A marking laser lies on a base behind the work row of a bench and needs a lid against drips and knocks. Heights are above the bench's table, lengths from the housing's middle.

- The laser is 57 mm across at its widest, on an axis at height 81, and gives off up to 40 W. Its flange is screwed to one of the two end plates, which are aluminium like the base. The other plate has an opening round the axis, 44 mm wide and 58 mm high.
- The base's top is at height 41.
- Two end plates stand 350 mm apart, inside to inside. Each is 94 mm wide and reaches height 143; the lid must not stand out beyond them.
- Each plate has a raised pad inside, 8 mm thick and 84.6 mm wide, with its top at 136.3 and upper corners of 8 mm radius.
- Each pad has M3 threads in its rear face, at lengths ±171 and heights 74 and 116.
- The lid comes off upwards for service. It carries no load.
- Ten a year.

One folded U covers the top and most of both sides between the end plates. The sheet is 1.52 mm 5052-H32 aluminium, which bends well. Its inside radius of 8 mm follows the pads' corners, so the lid drops over them and locates itself.

Outside it measures 88 mm wide with its top at height 138, within the end plates. Its length of 349.4 mm leaves 0.3 mm at each end. The sides stop at height 62. That leaves a gap of 21 mm above the base on both sides. It lies below the laser's body, so it lets cool air in but no warm air out. Warm air leaves by the opening in the end plate, which reaches height 110, and gathers above that. Much of the heat has to go through the laser's flange into the end plate and the base, and some through the lid. The laser's temperature is still to be measured at full power with the lid on. If it passes the maker's limit, the opening in the end plate is milled up to height 128, which leaves 8 mm of the pad above it, and the temperature is measured again. The lid itself gets no slots, as drips running down its sides would enter there.

All four screws are in the rear side, where the pads' threads are. Their holes are 3.8 mm for M3, because a folded side never lands exactly. The blank is laser-cut with its holes and folded over a round punch. The lower edges, which hands grip, are broken before anodising.

The model, in CadQuery:

```python
"""Marker cover. Its z counts from the lower edges, which lie at height 62 above the table."""

import cadquery as cq

SIDES = (-1, 1)
CLEAR = {3: 3.4, 4: 4.5, 5: 5.5, 6: 6.6, 8: 9}
SHEET = 1.52  # thickness
MARKER_L = 350
MARKER_BOSS_T = 8
COVER_W = 88
COVER_Z = (62, 138)
COVER_R = 8
COVER_SCREW_Z = (74, 116)


def arched(width, height, radius):
    """A block as long as the cover, standing on z = 0, with its upper long edges rounded."""
    return (
        cq.Workplane("XY")
        .box(MARKER_L - 0.6, width, height, centered=(True, True, False))
        .edges("|X and >Z")
        .fillet(radius)
    )


height = COVER_Z[1] - COVER_Z[0]
cover = arched(COVER_W, height, COVER_R + SHEET).cut(
    arched(COVER_W - 2 * SHEET, height - SHEET, COVER_R)
)

screws = (
    cq.Workplane("XZ", origin=(0, COVER_W / 2, 0))
    .pushPoints([(s * (MARKER_L - MARKER_BOSS_T) / 2, z - COVER_Z[0]) for s in SIDES for z in COVER_SCREW_Z])
    .circle((CLEAR[3] + 0.4) / 2)
    .extrude(SHEET)
)

result = cover.cut(screws)
```
